An inductive switch tells a robot's controller where its turntable stands, and needs a holder on the fixed base. Heights count from the base's deck, radii from the turning axis. The cam that trips the switch has its rim at radius 286 mm, from 77 to 97 mm high. The switch is an M12 × 1 barrel, 50 mm long, with a range of 4 mm; it points at the axis 84 mm above the deck, and its gap must be adjustable. Two M6 threads in the deck lie at radius 334, 20 mm apart. The deck runs out to radius 400 here, and parts turn overhead at 145 mm. Allow for a knock of 100 N at the switch. 40 a year.

An angle folded from plate holds the barrel at the right height, with its foot on the deck. I use 6 mm S235, laser-cut, because the switch can then screw straight into the upright. Six turns of fine thread hold it, each turn moves the gap by 1 mm, and its own nut locks it.

The foot points outward, so the screws at radius 334 can be reached from outside. Its upright stands at radius 304, 18 mm clear of the cam's rim, and the switch bridges that space. The foot ends at 346, still on the deck. The upright is 98 mm high, 14 above the switch's centre, and well below the parts overhead.

At 40 mm wide, a 100 N knock 84 mm up gives 8.4 N·m on a 240 mm³ section, or 35 MPa. The bracket springs back and the gap stays set.

The model, in FreeCAD:

```python
"""Switch bracket. x runs outward from the upright's face toward the axis, at radius 304; z runs up from the deck."""

import FreeCAD as App
import Part
from FreeCAD import Vector

UP = Vector(0, 0, 1)
LEFT = Vector(-1, 0, 0)
CLEAR = {3: 3.4, 4: 4.5, 5: 5.5, 6: 6.6, 8: 9, 10: 11, 12: 13.5, 16: 17.5, 20: 22}
THICK_SHEET = 6  # plates that are tapped for clamps, sockets or a switch

# Both from the base's underside: the deck, and the switch's centre
BASE_HEIGHT = 200
SWITCH_Z = 284

HEIGHT, LENGTH, WIDTH = 98, 42, 40


def folded(height, length, width, t):
    """Square bends with an inside radius of one thickness."""
    corners = [(0, height), (0, 0), (length, 0), (length, t), (t, t), (t, height)]
    points = [Vector(x, -width / 2, z) for x, z in corners]
    part = Part.Face(Part.makePolygon(points + points[:1])).extrude(Vector(0, width, 0))
    for corner, r in ((Vector(0, 0, 0), 2 * t), (Vector(t, 0, t), t)):
        bend = [e for e in part.Edges if e.CenterOfMass.distanceToPoint(corner) < 1e-4]
        part = part.makeFillet(r, bend)
    return part


bracket = folded(HEIGHT, LENGTH, WIDTH, THICK_SHEET)

holes = [Part.makeCylinder(CLEAR[6] / 2, THICK_SHEET + 2, Vector(30, y, -1), UP) for y in (-10, 10)]
holes.append(Part.makeCylinder(12 / 2, THICK_SHEET + 2, Vector(THICK_SHEET + 1, 0, SWITCH_Z - BASE_HEIGHT), LEFT))

result = bracket.cut(holes)
Part.show(result)
```
